When a robot turns past the end of its range, a dog under its turntable pushes a slider along a bar until the slider meets a post and crumples. Heights are measured down from the turntable's machined seat.

- Turntable: above the seat, an iron boss 76 mm across and 53 mm thick. It may be bored to suit, and its top is open to a spanner.
- Slider: a collar 88 mm across, with flat faces square to the push. Its top edge passes 6 mm below the seat.
- Posts: their tops lie 25 mm below the seat, and the dog must pass over them.
- The slider's travel assumes a dog 44 mm wide where it touches.
- Load: 137 kN sideways in a crash, from either side. The dog must survive it while the slider is renewed.
- Open to dust and splashes.
- One per robot, 200 a year.

A crash loads the dog like a short cantilever. Its head is 44 mm across and hangs 22 mm below the seat. It overlaps the slider's collar by 16 mm and passes the posts with 3 mm to spare.

The push acts about 14 mm below the seat, so at the seat the shank bends under 137 kN × 14 mm = 1,920 N m. At 36 mm diameter that is 420 MPa, with 135 MPa of shear. The bending still grows inside the boss, until the iron has taken up the push. With a pressure that changes evenly along the shank, it peaks about 8 mm above the seat, at 137 kN × 17.7 mm = 2,420 N m, or 530 MPa. Mild steel would yield. Quenched and tempered 42CrMo4, which yields at about 650 MPa in this size, holds it, and the part is turned from bar.

The iron is the weaker side. Over 36 × 40 mm the push averages 95 MPa, but at the bore's mouth that pressure reaches 6.1 times as much, or 580 MPa, and ductile iron yields there. Even if it gives along the whole bore, at about 350 MPa, the shank's peak only rises to 137 kN × 19.5 mm = 2,670 N m, or 580 MPa, which it still holds. But the mouth may be left wider, so whoever renews the slider must also check the dog for play. A loose one needs its bore trued and a dog with a thicker shank.

Being round, the dog meets the collar in the same way from both sides and needs no clocking. The shank reaches 40 mm up into the boss, which spreads the load over the iron. An M12 thread in its upper end takes a screw from above that only holds the dog up. The thread and its drill hole end about 11 mm above the seat, so the section that bends most is solid.

The part in CadQuery (millimetres):

```python
"""Stop dog. z runs up from the lower end of its head; the turntable's seat is at z = 22."""

import cadquery as cq

EDGE = 0.5  # chamfer of turned corners
PITCH = 1.75

DOG_D = 44
DOG_HEAD = 22
DOG_SHANK = (36, 40)
DOG_SCREW = 12

depth = 2 * DOG_SCREW
pilot = round(DOG_SCREW - PITCH + 0.001, 1)
drill_depth = depth + 3 * PITCH  # full-diameter depth, to below the thread

shank_d, shank_length = DOG_SHANK

result = (
    cq.Workplane("XY")
    .circle(DOG_D / 2)
    .extrude(DOG_HEAD)
    .edges("%CIRCLE")
    .chamfer(EDGE)
    .faces(">Z")
    .workplane()
    .circle(shank_d / 2)
    .extrude(shank_length)
    .faces(">Z")
    .edges()
    .chamfer(EDGE)
    .faces(">Z")
    .workplane()
    .hole(DOG_SCREW, depth)
    .faces(">Z")
    .workplane()
    .hole(pilot, drill_depth)
)
```
